One frame part joins a spraying drone's front arms, front legs, rails and battery connection. 1000 a year.

Datum: midway between the rails at half height; x left, y aft, z up (mm).

- Rails, 20 × 50, at x ±152, end at y −195. M5 screws come outward from inside them at y −126, −152, −178, z ±17. Leads enter their middles.
- Arm hinges seat at (±225, −287, 0), facing 34.5° forward of sideways: four M5 on 38 × 34, rolled 11°, round a 25 cable way.
- Leg tubes, 30 across: axes through (±144, −241, 0), splayed 8.5°. An M5 bolt crosses each, fore and aft, at z −57.
- Battery plug behind: M4 at x ±33, z −12; bosses, 22 across, at x ±14, z −6.
- Busbar insulators, M6: x ±50, y −269.5 and −289.5.
- Circuit board in front: M3 at x ±84 and ±23.5, in rows 38 apart. Leads pass the front wall in rubber glands: 18 holes at x ±118, z 4; 10 holes at x ±36, z 10 and at x 0, z 17.5.
- A lid above, a nose cover below.
- Radio antennas below, M8: x ±130, y −287.
- Foam walls inside, 6 thick, from x ±87.5 outward, shut the busbars off from the open hinges and rails.
- Each arm: up to 210 N m.
- Rain and pesticide mist.

The part must tie angled arms, splayed legs and rails together and keep high-current bars dry. A welded box would need many fixtured joints, and milling from solid would waste most of the block. I gravity-cast it in A356 and heat-treat it.

It is a box 52 mm high, open on top for the core, with a 3.5 mm floor, walls from 3.5 mm and 1° of draft. Hinge pads and rail tabs are cast with stock, 2 mm at the foot and 1.1 mm at the top, and milled, since they set the arms' angles. The finished pads are 10 mm thick, which gives the M5 screws nearly two diameters of thread.

The arm's moment would otherwise cross the thin floor at each rail corner. A 6 mm rib there braces the tab against the rear wall, with a 17 mm hole for the rail's leads. I estimate 140 MPa in the corner at 210 N m, still to be tested. The leg sockets are cored and then bored to 30.3 mm. Two 5 mm drains at each end let out water, one on each side of the rib.

CAD program (build123d, mm):

```python
"""Front member. Values and branches for REAR serve the rear member, which is not built here. The bay is the battery's, behind this part."""

import functools
import math
from collections import namedtuple
from build123d import *

X, Y, Z = Vector(1, 0, 0), Vector(0, 1, 0), Vector(0, 0, 1)
SIDES = (1, -1)  # left, right
FRONT, REAR = -1, 1
Bore = namedtuple("Bore", "at along d depth kind lead", defaults=["drill", 0])  # kind: drill, tap, fine tap or ream; lead: the chamfer at its mouth
Arm = namedtuple("Arm", "name side end")
CLEAR = {3: 3.4, 4: 4.5, 5: 5.5, 6: 6.6}
DRAFT = 1
LEAD_IN = 0.5
CAST_EDGE = 0.5
RAIL_X = 152
RAIL_W = 20
RAIL_L = 390
RAIL_WEB_Z = 11.5
RAIL_BOLT_Y = (126, 152, 178)
RAIL_BOLT_Z = 17
MEMBER_H, MEMBER_WALL, MEMBER_ROOT, MEMBER_FLOOR, MEMBER_END, MEMBER_STOCK = 52, 3.5, 4.5, 3.5, 10, 2
MEMBER_Y = {FRONT: (255, 304), REAR: (216, 254)}  # the beam's faces, toward the bay and away from it
MEMBER_KNEE = {FRONT: (116, 130), REAR: (112, 128)}  # where the bay's wall turns toward the rail
CORNER_RIB_Y = -220
CORNER_RIB_T = 6
CORNER_WAY_D = 17
STUB_W, PAD_BOTTOM, PAD_FREE, TAB_X, TAB_Y, TAB_RELIEF = 56, -33, 16, 171, 119, 11  # under the rear pad a cutter clears the socket from PAD_FREE outward
LID_T = 1.5
MEMBER_TOP = MEMBER_H / 2
FLOOR_TOP, MEMBER_PARTING = MEMBER_FLOOR - MEMBER_TOP, CAST_EDGE - MEMBER_TOP
LID_POSTS = {FRONT: [(100, -298), (130, -226)], REAR: [(45, 248), (125, 209)]}
DRAINS, DRAIN_D = {FRONT: [(148, -207), (174, -230)], REAR: [(131, 245)]}, 5  # water that comes in by the open hinges leaves here
ARM_SWEEP = 34.5
JOINT = {FRONT: (238, -296), REAR: (172, 252)}
HINGE_ROLL = {FRONT: 11, REAR: 7}  # the pins lean, so that the folded arms pass one above the other
BLOCK_T = 16
WAY_D = 25
BLOCK_SCREW = (19, 17)
SKID_X = 144
SKID_SPLAY = 8.5
SOCKET_BORE = 30.3
SOCKET_LEAD = 1
LEG_Y, LEG_TOP, SOCKET_BOTTOM, SOCKET_D, LEG_SCREW_Z = {FRONT: -241, REAR: 226}, -29, -70, (44, 36.5), -57
SHELL = 2.2
SEAL, SEAL_GAP = 3, 2.25  # square foam tape under the lid, and the gap that it is squeezed into
CHIN_SCREW = (72, -282)
ROD_AT = (130, -287)
BUS_Y = (-289.5, -269.5)
BUS_POST_X = 50
BULKHEAD_X, BULKHEAD_T = 87.5, 6  # foam walls shut the bars' room off from the open hinges and rails
PLUG_POST_X = 14
PLUG_SCREW_X = 33
PLUG_SCREW_Z = -12
PLUG_BOSS = (22, -6)
DATA_Z = 17.5
STANDOFF_H = 10
CARRIER_HOLES = [(x, y) for x in (84, 23.5) for y in (19, -19)]
CARRIER_LEADS = (118, 4)
CARRIER_SUPPLY = (36, 10)
SPRAY_D = 5
SIGNAL_D = 4
FEEDER_D = 3
THIN_D = 2.5
Gland = namedtuple("Gland", "hole wall leads")  # leads: x, y and diameter of each
NOSE_GLAND = {FRONT: (-2.5, -2.6, SIGNAL_D), REAR: (-2.5, 2.6, SIGNAL_D), "radio": (3, 3.5, THIN_D)}
DECK_GLAND = {"disc": (2.5, 3.5, SIGNAL_D), 0: (-3.5, 3, THIN_D), 1: (4.5, -2.5, THIN_D)}
GLANDS = {"Supply gland": Gland(10, 4, {"supply": (0, 0, FEEDER_D)}),
          "Left nose gland": Gland(18, 4.6, {**NOSE_GLAND, "spray": (3, -2.5, SPRAY_D)}),
          "Right nose gland": Gland(18, 4.6, {name: (-x, y, d) for name, (x, y, d) in NOSE_GLAND.items()}),
          "Left deck gland": Gland(18, LID_T, {**DECK_GLAND, "spray": (-2, -3, SPRAY_D)}),
          "Right deck gland": Gland(18, LID_T, {name: (-x, y, d) for name, (x, y, d) in DECK_GLAND.items()}),
          "Cell gland": Gland(12, LID_T, {0: (0, 2, THIN_D), 1: (0, -2, THIN_D)}),
          "Bay gland": Gland(16, SHELL, {"radar": (-2.5, -1, FEEDER_D), "camera": (2.5, 4.5, FEEDER_D)}),
          "Belly gland": Gland(12, SHELL, {"radar": (0, 0, FEEDER_D)})}


def sin(degrees):
    return math.sin(math.radians(degrees))


def cos(degrees):
    return math.cos(math.radians(degrees))


def tan(degrees):
    return math.tan(math.radians(degrees))


def spot(place, x=0, y=0, z=0):
    return (place * Pos(x, y, z)).position


def way(place, direction):
    return spot(place, *direction) - place.position


def rod(at, along, d, length, draft=0):
    """A round bar from a point; with draft it narrows as it goes."""
    plane = Plane(origin=at, z_dir=along)
    return Solid.make_cone(d / 2, d / 2 - length * tan(draft), length, plane) if draft else Solid.make_cylinder(d / 2, length, plane)


def block(xs, ys, zs):
    return Solid.make_box(*(abs(b - a) for a, b in (xs, ys, zs)), Plane((min(xs), min(ys), min(zs))))


def cut(*solids):
    add(list(solids), mode=Mode.SUBTRACT)


def countersink(at, along, d, lead):
    return rod(at, along, d + 2 * lead, lead + 0.25, 45)


def drill(bores):
    """Takes holes out of the piece in hand. Threads are drawn at their major diameter."""
    tools = [rod(Vector(b.at) - Vector(b.along) * 0.6, b.along, b.d, b.depth + 0.6) for b in bores]
    cut(*tools)
    if sinks := [countersink(b.at, b.along, b.d, b.lead) for b in bores if b.lead]:
        cut(*sinks)


def both_sides(half):
    """An outline from its left half."""
    return list(half) + [(-x, y) for x, y in reversed(half)]


def outline(points, radius=0, plane=Plane.XY):
    """A face through corner points, with rounded corners."""
    if sum(a[0] * b[1] - a[1] * b[0] for a, b in zip(points, points[1:] + points[:1])) < 0:
        points = points[::-1]
    face = Face(Wire.make_polygon([Vector(*p) for p in points]))
    return plane * (face.fillet_2d(radius, face.vertices()) if radius else face)


def inset(points, amounts):
    """An outline with each side moved inward by its amount; a side starts at its point, and one that is used up drops out."""
    points = [Vector(*p) for p in points]
    pairs = list(zip(points, points[1:] + points[:1]))
    turn = math.copysign(1, sum(a.cross(b).Z for a, b in pairs))
    lines = [(a + Z.cross((b - a).normalized()) * turn * k, (b - a).normalized()) for (a, b), k in zip(pairs, amounts)]
    while True:
        corners = [p + u * ((q - p).cross(v).Z / u.cross(v).Z) for (q, v), (p, u) in zip(lines[-1:] + lines[:-1], lines)]
        kept = [line for line, a, b in zip(lines, corners, corners[1:] + corners[:1]) if (b - a).dot(line[1]) > 3]
        if len(kept) == len(lines):
            return [(c.X, c.Y) for c in corners]
        lines = kept


def hinge_place(arm):
    """Origin in the joint face, x outward, y toward the side that the arm folds to, z along the pin."""
    along = Vector(arm.side * cos(ARM_SWEEP), arm.end * sin(ARM_SWEEP), 0)
    roll = HINGE_ROLL[arm.end]
    inward = Vector(arm.side * sin(ARM_SWEEP), -arm.end * cos(ARM_SWEEP), 0) * cos(roll) + Z * arm.end * sin(roll)
    x, y = JOINT[arm.end]
    return Location(Plane((arm.side * x, y, 0), along, along.cross(inward)))


def skid_plane(side):
    """In the frame: x along the rail, y up the leaning plane."""
    up = Vector(-side * sin(SKID_SPLAY), 0, cos(SKID_SPLAY))
    return Location(Plane((side * SKID_X, 0, 0), Y, Y.cross(up)))


def member_wall(end, which, z=0):
    """On a wall of a cross member's beam, which leans by its draft: z out of the wall, x to the left."""
    out = Y * (end if which else -end) * cos(DRAFT) + Z * sin(DRAFT)
    y = end * MEMBER_Y[end][which] - math.copysign((z - MEMBER_PARTING) * tan(DRAFT), out.Y)
    return Location(Plane((0, y, z), X, out))


CARRIER_PLACE = member_wall(FRONT, 1) * Pos(0, 0, STANDOFF_H)


def pad(end):
    """The left end face of a cross member, where the hinge block sits: x out of it, z up."""
    along = Vector(cos(ARM_SWEEP), end * sin(ARM_SWEEP))
    return Location(Plane(Vector(*JOINT[end]) - along * BLOCK_T, along, Z))


def member_plan(end, stock, bevel=0):
    """The left half at floor level, from the beam's outer wall round the hinge pad to the bay's wall. bevel: of the pad's corners."""
    near, far = MEMBER_Y[end]
    along = way(pad(end), X)
    lock, fold = (spot(pad(end), stock - bevel, s * end * STUB_W / 2) for s in SIDES)
    face = [spot(pad(end), stock, s * end * (STUB_W / 2 - bevel)) for s in SIDES if bevel]
    heel, root = lock + along * ((end * far - lock.Y) / along.Y), fold + along * ((TAB_X - fold.X) / along.X)
    rail_end = end * (RAIL_L / 2 + 0.5)
    return [(p.X, p.Y) for p in (heel, lock, *face, fold, root)] + [(TAB_X, rail_end), (MEMBER_KNEE[end][1], rail_end), (MEMBER_KNEE[end][0], end * near)]


def lid_screws(end):
    at = spot(pad(end), -MEMBER_END / 2)
    return both_sides(LID_POSTS[end] + [(at.X, at.Y)])


def leg_axis(end, side=1):
    """The socket's mouth, and the way into it."""
    plane = skid_plane(side)
    return spot(plane, LEG_Y[end], SOCKET_BOTTOM), way(plane, Y)


def cast_wall(plan):
    """A plan raised from the parting to a member's height, with draft, and with its edges broken in the die."""
    base = Pos(0, 0, MEMBER_PARTING) * plan
    with BuildPart() as wall:
        extrude(base, amount=MEMBER_TOP - MEMBER_PARTING)
        draft(wall.faces().filter_by(Plane.XY, reverse=True), Plane.XY.offset(MEMBER_PARTING), DRAFT)
        chamfer(wall.edges().group_by(Axis.Z)[-1], CAST_EDGE)
        extrude(-base, amount=CAST_EDGE, taper=45)
    return wall.part


def member_rooms(end, corners):
    """The openings in a member's top. In front, the corner ribs part a pocket from each end."""
    with BuildSketch(Plane.XY.offset(MEMBER_TOP)) as rooms:
        add(outline(corners))
        if end == FRONT:
            with Locations((0, CORNER_RIB_Y)):
                Rectangle(4 * TAB_X, CORNER_RIB_T, mode=Mode.SUBTRACT)
        fillet(vertices(), 3.5)
    return rooms.sketch


@functools.cache
def member_casting(end):
    """As cast: open on top, with stock on the pads and tabs and a cored hole in each leg socket."""
    plan, lean = both_sides(member_plan(end, MEMBER_STOCK)), MEMBER_H * tan(DRAFT)
    thin, root = MEMBER_WALL + lean, MEMBER_ROOT + lean
    walls = [thin, MEMBER_END + MEMBER_STOCK, thin, root, root, thin]
    walls += [thin] + walls[::-1] + [thin]
    rail_out, rail_end = RAIL_X + RAIL_W / 2, RAIL_L / 2
    with BuildPart() as room:
        extrude(member_rooms(end, inset(plan, walls)), amount=MEMBER_FLOOR - MEMBER_H, taper=DRAFT)
        fillet(room.edges().group_by(Axis.Z)[0], 1.6)
        cut(*(rod((x, y, FLOOR_TOP), Z, 10.6, MEMBER_H, DRAFT) for x, y in both_sides(LID_POSTS[end])))
        if end == FRONT:
            cut(*(rod((s * x, y, FLOOR_TOP), Z, 13, 4, 5) for s in SIDES for x, y in (CHIN_SCREW, ROD_AT)))
            cut(*(rod((s * PLUG_SCREW_X, -MEMBER_Y[FRONT][0] - 4, FLOOR_TOP), Z, 9, PLUG_SCREW_Z + 4.5 - FLOOR_TOP, DRAFT) for s in SIDES))
    with BuildPart() as casting:
        add(cast_wall(outline(both_sides(member_plan(end, MEMBER_STOCK, MEMBER_STOCK + CAST_EDGE)), 2)))
        for s in SIDES:
            tab = [(TAB_X - 0.3, rail_end + 4), (TAB_X - 0.3, TAB_Y), (rail_out - MEMBER_STOCK, TAB_Y), (rail_out - MEMBER_STOCK, rail_end - TAB_RELIEF), (rail_out + 0.5, rail_end - TAB_RELIEF + 2), (rail_out + 0.5, rail_end + 4)]
            add(cast_wall(outline([(s * x, end * y) for x, y in tab], 2)))
            mouth, up = leg_axis(end, s)
            top, lip = Plane((mouth.X - s * 3, mouth.Y, MEMBER_PARTING)), Plane(mouth, Y.cross(up), up)
            rings = [(SOCKET_D[1] / 2 - CAST_EDGE, lip), (SOCKET_D[1] / 2, lip.offset(CAST_EDGE)), (SOCKET_D[0] / 2, top)]
            loft([Face(Wire.make_circle(*ring)) for ring in rings], ruled=True)
            seat = mouth + up * ((LEG_SCREW_Z - mouth.Z) / up.Z)
            rib = [(seat.X + a * 7, seat.Y + b * LEG_RIB) for a, b in ((1, 1), (-1, 1), (-1, -1), (1, -1))]
            rib = extrude(outline(rib, 2, Plane.XY.offset(MEMBER_PARTING)), amount=LEG_SCREW_Z - 6 - MEMBER_PARTING, taper=DRAFT, mode=Mode.PRIVATE)
            add(rib.chamfer(CAST_EDGE, None, rib.edges().group_by(Axis.Z)[0]))
            cut(rod((mouth.X - s * 3, mouth.Y, mouth.Z - 4), Z, 22, LEG_TOP - SOCKET_BOTTOM, 2))
            notch = [(s * RAIL_X + a * w, z) for a, w, z in ((1, 9.4, MEMBER_TOP + 1), (-1, 9.4, MEMBER_TOP + 1), (-1, 8.7, -RAIL_WEB_Z), (1, 8.7, -RAIL_WEB_Z))]
            cut(extrude(outline(notch, 0, Plane.XZ.offset(-end * (rail_end + 3.5))), amount=4.5, both=True, mode=Mode.PRIVATE))
        cut(room.part)
        if end == FRONT:
            cut(lid_seal_room(SEAL_GAP, 4))
    return casting.part


def lid_seal_room(deep, grow=0):
    """Under the lid, on the wall behind the busbars."""
    reach, y = BULKHEAD_X + BULKHEAD_T, member_wall(FRONT, 0, MEMBER_TOP).position.Y - MEMBER_WALL / 2
    return block((-reach, reach), (y - SEAL / 2 - grow, y + SEAL / 2 + grow), (MEMBER_TOP - deep, MEMBER_TOP + grow))


LEG_RIB = 22.6  # half the length between the flats for the leg's bolt
HOSE_HOLE, GROMMET_D = (98, 236), 18
BUS_POSTS = [(s * BUS_POST_X, y) for s in SIDES for y in BUS_Y]
SUPPLY_LEADS = [(-CARRIER_SUPPLY[0], CARRIER_SUPPLY[1]), CARRIER_SUPPLY, (0, DATA_Z)]  # plus, minus, data


def leg_bolt(end, side):
    """The seat of the bolt through a leg socket, on the front; and the length between the seats."""
    mouth, up = leg_axis(end, side)
    half = LEG_RIB + (LEG_SCREW_Z + 5 - MEMBER_PARTING) * tan(DRAFT)
    return mouth + up * ((LEG_SCREW_Z - mouth.Z) / up.Z) - Y * half, 2 * half


def block_screws():
    return [(a * BLOCK_SCREW[0], b * BLOCK_SCREW[1]) for a in SIDES for b in SIDES]


def member_bores(end):
    bores = [Bore((x, y, MEMBER_TOP), -Z, 4, 11.5, "tap") for x, y in lid_screws(end)]
    for s in SIDES:
        face = hinge_place(Arm("", s, end)) * Pos(-BLOCK_T)
        bores += [Bore(face.position, way(face, -X), WAY_D, MEMBER_END + 2)] + [Bore(spot(face, 0, y, z), way(face, -X), 5, MEMBER_END + 2, "tap") for y, z in block_screws()]
        bores += [Bore((s * (TAB_X - 0.2 - (z - MEMBER_PARTING) * tan(DRAFT)), end * y, z), X * -s, 5, 10, "tap", LEAD_IN) for y in RAIL_BOLT_Y for z in (RAIL_BOLT_Z, -RAIL_BOLT_Z)]
        at, length = leg_bolt(end, s)
        bores += [Bore(at, Y, 5.2, length + 1)] + [Bore((s * x, y, -MEMBER_TOP), Z, DRAIN_D, MEMBER_FLOOR + 1) for x, y in DRAINS[end]]
    if end == REAR:
        return bores + [Bore((s * HOSE_HOLE[0], HOSE_HOLE[1], -MEMBER_TOP), Z, GROMMET_D, MEMBER_FLOOR + 1) for s in SIDES]
    bores += [Bore((x, y, -MEMBER_TOP), Z, CLEAR[6], MEMBER_FLOOR + 1) for x, y in BUS_POSTS] + [Bore(member_wall(FRONT, 0, DATA_Z).position, -Y, 7, 6)]
    bores += [Bore(spot(member_wall(FRONT, 1, z), x), way(CARRIER_PLACE, -Z), GLANDS["Supply gland"].hole, 6) for x, z in SUPPLY_LEADS]
    bores += [Bore(spot(CARRIER_PLACE, x, y, -STANDOFF_H), way(CARRIER_PLACE, -Z), 3, 6, "tap") for x, y in both_sides(CARRIER_HOLES)]
    for s in SIDES:
        bores += [Bore((s * CHIN_SCREW[0], CHIN_SCREW[1], -MEMBER_TOP), Z, 4, 9, "tap"), Bore((s * ROD_AT[0], ROD_AT[1], -MEMBER_TOP), Z, 8, 9, "tap")]
        bores.append(Bore((s * RAIL_X, CORNER_RIB_Y + CORNER_RIB_T / 2 + 1, 0), -Y, CORNER_WAY_D, CORNER_RIB_T + 2))
        bores.append(Bore(spot(member_wall(FRONT, 1, CARRIER_LEADS[1]), s * CARRIER_LEADS[0]), way(CARRIER_PLACE, -Z), GLANDS["Left nose gland"].hole, 6))
        bores += [Bore(spot(member_wall(FRONT, 0, PLUG_BOSS[1]), s * PLUG_POST_X), -Y, PLUG_BOSS[0], 6), Bore(spot(member_wall(FRONT, 0, PLUG_SCREW_Z), s * PLUG_SCREW_X), -Y, 4, 10, "tap")]
    return bores


def milled_edges(end, z):
    """The level edges that milling leaves on the left pad and tab, each from start to end. Under the rear pad the leg's socket takes up most of one."""
    reach = STUB_W / 2 + 2
    across = (PAD_FREE if end == REAR and z < 0 else -reach, reach)
    return [spot(pad(end), 0, y, z) for y in across], [Vector(RAIL_X + RAIL_W / 2, end * y, z) for y in (TAB_Y - 2, RAIL_L / 2 - TAB_RELIEF + 3)]


end = FRONT

rail_out = RAIL_X + RAIL_W / 2
with BuildPart() as member:
    add(member_casting(end))
    beyond = pad(end) * block((0, 20), (-45, 45), (PAD_BOTTOM, 30))
    cut(beyond, beyond.mirror(Plane.YZ))
    for s in SIDES:
        mouth, up = leg_axis(end, s)
        cut(block((s * rail_out, s * (rail_out - 5)), (end * (TAB_Y - 2), end * (RAIL_L / 2 - 2)), (-30, 30)), rod(mouth - up, up, SOCKET_BORE, LEG_TOP - SOCKET_BOTTOM + 1))
        cut(countersink(mouth, up, SOCKET_BORE, SOCKET_LEAD))
    diamond = [(CAST_EDGE * cos(a), CAST_EDGE * sin(a)) for a in range(0, 360, 90)]
    bevels = [Solid.extrude(outline(diamond, plane=Plane(a, Z, b - a)), b - a) for s in SIDES for a, b in milled_edges(end, s * MEMBER_TOP)]
    cut(*bevels, *(bevel.mirror(Plane.YZ) for bevel in bevels))
    drill(member_bores(end))

result = member.part
```
